In the chest of a toy robot, two infrared emitters shine out to detect a hand. Each needs a window that hides it from view. Distances run along the window's axis from the seat inside the chest wall, forward positive.

- Passes 940 nm and looks black.
- Chest: a 6.7 mm hole runs forward from the seat and ends in a ring at +2.2 mm. The window must not stand proud of that ring.
- Behind the seat is a recess 8.2 mm high. A light baffle closes it at −1.0 mm and has a 4.1 mm opening on the axis. One of its walls stands 4.15 mm from the axis.
- It is put in from inside and must not be pushed in or pulled out by a child.
- Two per robot, 400,000 a year, for a cheap toy.

Polycarbonate can be had in a black that passes infrared, and it is tough enough for a part that children poke. It is injection moulded.

The window is a small cap with a flange. The 6.6 mm body fits the chest's hole. The flange, 8 mm across and 1 mm thick, exactly fills the space between seat and baffle, so the window is held without glue or a screw. It also stays 0.15 mm clear of the baffle's side wall.

The cap is hollow, with a bore of 4.4 mm that narrows slightly toward the face. That leaves only 1.0 to 1.2 mm of plastic in the light's way and clears the baffle's 4.1 mm opening. The face is crowned by 0.3 mm. Its highest point lies 2.1 mm ahead of the seat, 0.1 mm below the ring, so the ring takes the knocks.

The part in FreeCAD (millimetres):

```python
"""Emitter window."""

import FreeCAD as App
import Part
from FreeCAD import Vector

WINDOWS = [(-10, 6.6), (0, 7.4), (10, 6.6)]
WINDOW_SEAT_Z = 27.3
WINDOW_FACE_Z = 29.4
EMITTER_FLANGE_D = 8
d = WINDOWS[0][1]
flange_d = EMITTER_FLANGE_D

rim, top = d / 2, WINDOW_FACE_Z
profile = Part.makePolygon([
    Vector(0, 0, top - 1.2),
    Vector(rim - 1.15, 0, top - 1.2),
    Vector(rim - 1.1, 0, WINDOW_SEAT_Z - 1),
    Vector(flange_d / 2, 0, WINDOW_SEAT_Z - 1),
    Vector(flange_d / 2, 0, WINDOW_SEAT_Z),
    Vector(rim, 0, WINDOW_SEAT_Z),
    Vector(rim - 0.05, 0, top - 0.3),
    Vector(0, 0, top),
    Vector(0, 0, top - 1.2),
])
cap = Part.Face(profile).revolve(Vector(0, 0, 0), Vector(0, 0, 1), 360)

result = cap
Part.show(result)
```
